A heater tube in a load bank gives off up to 3.33 kW to a stream of air. Alone it has far too little surface; this part supplies the rest.
- The tube is stainless steel, 15 mm across and 750 mm long. This part goes round it and may cover up to 700 mm.
- Air crosses the tube at about 4 m/s, entering at up to 50 °C. The tube should stay near 400 °C.
- Neighbouring tubes are 54 mm apart across the stream. Along the stream the next column is 50 mm on. Leave gaps for the air.
- Add at least 0.2 m² of surface.
- Whatever is added must keep its own shape while it is being fixed to the tube.
- 13,800 tubes are fitted each year.

With 13,800 tubes a year and well over a hundred fins on each, a stamping die pays for itself. Each fin is punched from 0.4 mm stainless strip, which stands the heat and brazes well to the tube.

A fin is 38 mm along the stream and 30 mm across it. That leaves 12 mm to the next column and 24 mm between tubes across the stream. The corners are clipped by 10 mm, as they lie farthest from the tube and do the least work.

There are 163 fins at a pitch of 4 mm, 648 mm in all. Two faces of about 760 mm² each give 163 x 1,520 = 0.25 m².

A drawn collar on each fin reaches to the next and sets the pitch. Its 15.1 mm bore leaves 0.05 mm all round for the braze. Two locking flanges, 6 mm wide, join the fins into one stack; they lie edge-on to the air. The tube's temperature is still to be tested.

The part in build123d (millimetres):

```python
"""Element fins."""

from build123d import *

FIN_BORE = 15.1
FIN_W, FIN_H, FIN_CLIP, FIN_T, FIN_PITCH, FIN_COUNT, FIN_LOCK = 38, 30, 10, 0.4, 4, 163, 6


def fin_outline():
    with BuildSketch() as outline:
        Rectangle(FIN_W, FIN_H)
        chamfer(outline.vertices(), FIN_CLIP)
    return outline.sketch


with BuildPart() as plate:
    extrude(fin_outline(), amount=FIN_T)
with BuildPart() as piece:
    with BuildSketch():
        Circle(FIN_BORE / 2 + FIN_T)
        with GridLocations(0, FIN_H - FIN_T, 1, 2):
            Rectangle(FIN_LOCK, FIN_T)
    extrude(amount=FIN_PITCH * (FIN_COUNT - 1))
    with Locations(*[(0, 0, FIN_PITCH * k) for k in range(FIN_COUNT)]):
        add(plate.part)
    Hole(FIN_BORE / 2)

result = piece.part
```
